- Two jobs: the backbone between the two sides of a slab lifter's frame, and its vacuum reserve of at least 2.5 litres.
- Datum: the part's own axis at mid-length; x to the right.
- Side plates, 10 mm thick, are welded on at x -268 and 268.
- Bending between them: 1.65 kN m front to back with the slab flat, half of that vertically with it upright.
- Ports, for welded bosses of 26 mm with 20.8 mm spigots: in the front at x -354, 10 mm below the axis, and at x 346, 8 mm above it; on top at x -85.
- Plates close both ends and carry a pipe.
- Also welded on: packings on top, from 273 to 372 mm either side of the middle, which take part of the arms' load; at mid-length a 120 mm wide plate on the slab side, its two gussets on top of the tank, and a pipe arm below.
- Room where it passes the lifter's uprights: 72 mm high, 73 mm deep.
- Down to -0.85 bar inside, with damp air. 60 a year.

A closed box section does both jobs, and standard tube needs only a saw and a drill. I take 70 x 70 x 4 mm in S355, which just passes the uprights.

The length is 744 mm. The left front boss reaches to x -367, and that leaves 5 mm to the tube's end. The inside is then 3,830 mm² x 744 mm = 2.8 litres.

With the slab flat, 1.65 kN m on a section modulus of 20.6 cm³ gives 80 MPa; right beside the side plates and packings I estimate 150. The top port lies on the neutral axis for that load and hardly weakens it. Vacuum is a minor load: one bar bends the 62 mm wide walls with about 12 MPa.

The three 21 mm holes are drilled before welding. Plating does not reach the inside, so it is rinsed, dried and flooded with rust-preventive oil.

The part in build123d (millimetres):

```python
"""Tank, drawn along z: z is the brief's x, y is up, and the front faces -x.

TANK_Z and the heights in FILTER_AT and CHECK_AT count from a line 70 mm above the tank's axis.
"""

from build123d import *

X = Vector(1, 0, 0)
Y = Vector(0, 1, 0)
TANK = (70, 4, 8)
TANK_END = 372
TANK_Z = -70
BOSS_HOLE = 21
FILTER_AT, CHECK_AT, PLUG_X = (-354, -80), (346, -62), -85


def bore(at, along, d, depth, **more):
    return dict(at=tuple(Vector(at)), along=tuple(along), d=d, depth=depth, **more)


TANK_HOLES = [bore((-TANK[0] / 2, z - TANK_Z, x), X, BOSS_HOLE, TANK[1] + 2) for x, z in (FILTER_AT, CHECK_AT)] + [
    bore((0, TANK[0] / 2, PLUG_X), -Y, BOSS_HOLE, TANK[1] + 2)]
UP = (Align.CENTER, Align.CENTER, Align.MIN)
CUT = Mode.SUBTRACT
POINT = 0.3  # height of a 118 degree drill's point, in diameters


def profile(points):
    """A half section (r, z) to revolve about z."""
    with BuildSketch(Plane.XZ) as sketch:
        Polygon(*points, align=None)
    return sketch.sketch


def rod(at, along, d, length, mode=Mode.ADD):
    with Locations(Plane(at, z_dir=along)):
        Cylinder(d / 2, length, align=UP, mode=mode)


def drill(holes):
    for hole in holes:
        at, along, d = Vector(hole["at"]), Vector(hole["along"]), hole.get("ream", hole["d"])
        with Locations(Plane(at, z_dir=along)):
            add(Solid.revolve(profile([(0, 0), (d / 2, 0), (d / 2, hole["depth"]), (0, hole["depth"] + POINT * d)]).face(), 360, Axis.Z), mode=CUT)
        if "tap" in hole:
            rod(at, along, hole["tap"], hole["tap_depth"], CUT)
        if "countersink" in hole:
            with Locations(Plane(at, z_dir=along)):
                Cone(hole["countersink"] / 2, 0, hole["countersink"] / 2, align=UP, mode=CUT)


section = TANK
start = -TANK_END
end = TANK_END
holes = TANK_HOLES
deep = None

side, wall, r = section
deep = deep or side
with BuildPart() as part:
    with BuildSketch(Plane.XY.offset(start)):
        RectangleRounded(deep, side, r)
        RectangleRounded(deep - 2 * wall, side - 2 * wall, r - wall, mode=CUT)
    extrude(amount=end - start)
    drill(holes)

result = part.part
```
